A horizontal carriage runs on a rail beside its drive screw, and this part carries the thrust from the screw's nut across to it: 30 N in running and up to 85 N at stall. From the screw axis, with x toward the carriage and z up, the carriage's front face extends from x 18.5 to 49 and z 11.5 to 23, with M3 threads at x 26 and 38, z 16; the rail between them rises to z 8, and a fixed roof over the screw has its underside at z 21. The nut has an 8 mm body and a 20 mm flange with 3.8 mm holes 14 mm apart, goes on from the front and must float 0.4 mm each way until it is tightened, while a 6 mm buffer meets the rear face at x 0, z 15.5 at the end of travel; the yearly need is 1,200.

The thrust has to pass over the rail and under the roof, which leaves z 8 to 21. The arm uses z 12 to 19.5 there, then widens to a pad 22 mm across that reaches down round the nut. The pad also gives the buffer a flat face.

The slim neck decides the thickness. When the nut pulls away from the carriage, the first screw hole sees 85 N × 26 mm. The section left beside the hole is 4.1 mm high and 6 mm thick, so bending alone gives about 90 MPa. That suits 6061-T6, which yields near 275 MPa.

An 8.8 mm bore and the nut's own wide holes give the 0.4 mm of float. All holes run in one direction, so the plate is milled with its outline from one side and faced from the other.

CAD program (build123d, mm):

```python
"""Nut arm."""

from typing import NamedTuple
from build123d import *

PITCH = {2: 0.4, 2.5: 0.45, 3: 0.5}
CLEARANCE = {2: 2.4, 2.5: 2.9, 3: 3.4}
COUNTERBORE = {2: 4.2, 3: 6.0}
LEAD_IN = 0.3
PLATE, CORNER, INNER_R = 6, 1.5, 3.5  # milled plates, their corner chamfers and inside radii
GUIDE_H = 10
NUT_PLAY = 0.8
BEAM_AT = Vector(73, 0, 80.5)  # on the beam's top, under the rail's middle
REACH_MOTOR_AT = Vector(41, -1.5, 79)
REACH_NUT = (20, 3, 8, 9, 14, 20)
SLIDE_AT = Vector(BEAM_AT.X, 0, BEAM_AT.Z + GUIDE_H)  # on the carriage's underside, over the rail's middle line
SLIDE_Y = (-13.5, 18.5)
REACH_NUT_AT = Vector(REACH_MOTOR_AT.X, SLIDE_Y[0] - PLATE, REACH_MOTOR_AT.Z)
NUT_ARM_W, NUT_ARM_DROP, NUT_ARM_TOP, NUT_ARM_END = 22, 11, 19.5, 44
X = Vector(1, 0, 0)
Y = Vector(0, 1, 0)


class Fixing(NamedTuple):
    """Like screws or pins: where their heads bear, the way the heads face, and the thickness that they pass before the thread."""

    standard: str
    d: float
    length: float
    grip: float
    way: Vector
    seats: list

    @property
    def name(self):
        return f"{self.standard} {'' if self.standard == DOWEL else 'M'}{self.d:g}x{self.length:g}"

    def places(self, origin=(0, 0, 0), down=0.0):
        return [facing(self.way, Vector(seat) - Vector(origin) - self.way * down) for seat in self.seats]


def facing(way, point, across=None):
    """A place whose z axis points the given way."""
    return Plane(point, across or (Y if abs(way.X) > 0.9 else X), way).location


def pair(middle, a):
    return [middle - a / 2, middle + a / 2]


CAP = "ISO4762"
DOWEL = "ISO2338"
NUT_ARM_SCREWS = Fixing(CAP, 3, 12, PLATE, -Y, pair(Vector(SLIDE_AT.X, REACH_NUT_AT.Y, SLIDE_AT.Z + 4.5), X * 12))
REACH_NUT_SCREWS = Fixing(CAP, 3, 8, REACH_NUT[1], -Y, pair(REACH_NUT_AT - Y * REACH_NUT[1], X * REACH_NUT[4]))


def bore(places, d, depth, mode=Mode.SUBTRACT):
    """Round holes (or pins) that run down from the places."""
    with Locations(*places):
        Cylinder(d / 2, depth, align=(Align.CENTER, Align.CENTER, Align.MAX), mode=mode)


def lead_in(places, d):
    with Locations(*places):
        Cone(d / 2 - LEAD_IN, d / 2 + LEAD_IN, 2 * LEAD_IN, align=(Align.CENTER, Align.CENTER, Align.MAX), mode=Mode.SUBTRACT)


def clearance_holes(fixing, origin=(0, 0, 0), sunk=0.0):
    bore(fixing.places(origin), CLEARANCE[fixing.d], fixing.grip)
    if sunk:
        bore(fixing.places(origin, -sunk), COUNTERBORE[fixing.d], sunk)


def tapped_holes(fixing, origin=(0, 0, 0), through=0.0):
    """Threads two pitches longer than the screws need, over three pitches more of tap drill; or right through."""
    pitch, mouths = PITCH[fixing.d], fixing.places(origin, fixing.grip)
    depth = through or fixing.length - fixing.grip + 2 * pitch
    bore(mouths, fixing.d, depth)
    if not through:
        bore(mouths, fixing.d - pitch, depth + 3 * pitch)


def outline(*corners):
    """A polygon. A third number at a corner is a radius if positive, a chamfer if negative."""
    with BuildSketch() as sketch:
        with BuildLine():
            Polyline(*[c[:2] for c in corners], close=True)
        make_face()
        for c in corners:
            if len(c) > 2:
                vertex = sketch.vertices().sort_by_distance(Vector(*c[:2]))[0]
                fillet(vertex, c[2]) if c[2] > 0 else chamfer(vertex, -c[2])
    return sketch.sketch


def along(axis, sketch, span, mode=Mode.ADD):
    """Extrudes a sketch along X (drawn in y, z), Y (drawn in x, z) or Z (drawn in x, y) over a span."""
    plane = Plane.YZ if axis is X else Plane.XZ if axis is Y else Plane.XY
    extrude(Plane(axis * min(span), plane.x_dir, plane.z_dir) * sketch, abs(span[1] - span[0]), dir=axis, mode=mode)


# Joins the reach nut to the slide, over the beam
half, under = NUT_ARM_W / 2, SLIDE_AT.Z + 0.5 - REACH_NUT_AT.Z
shape = outline((-half, -NUT_ARM_DROP, -4), (half, -NUT_ARM_DROP, -4), (half, under, INNER_R), (NUT_ARM_END, under, -CORNER), (NUT_ARM_END, NUT_ARM_TOP, -CORNER), (-half, NUT_ARM_TOP, -CORNER))
with BuildPart() as arm:
    along(Y, shape, (0, PLATE))
    mouth = [facing(-Y, (0, 0, 0))]
    bore(mouth, REACH_NUT[2] + NUT_PLAY, PLATE)
    lead_in(mouth, REACH_NUT[2] + NUT_PLAY)
    clearance_holes(NUT_ARM_SCREWS, REACH_NUT_AT)
    tapped_holes(REACH_NUT_SCREWS, REACH_NUT_AT, through=PLATE)

result = arm.part
```
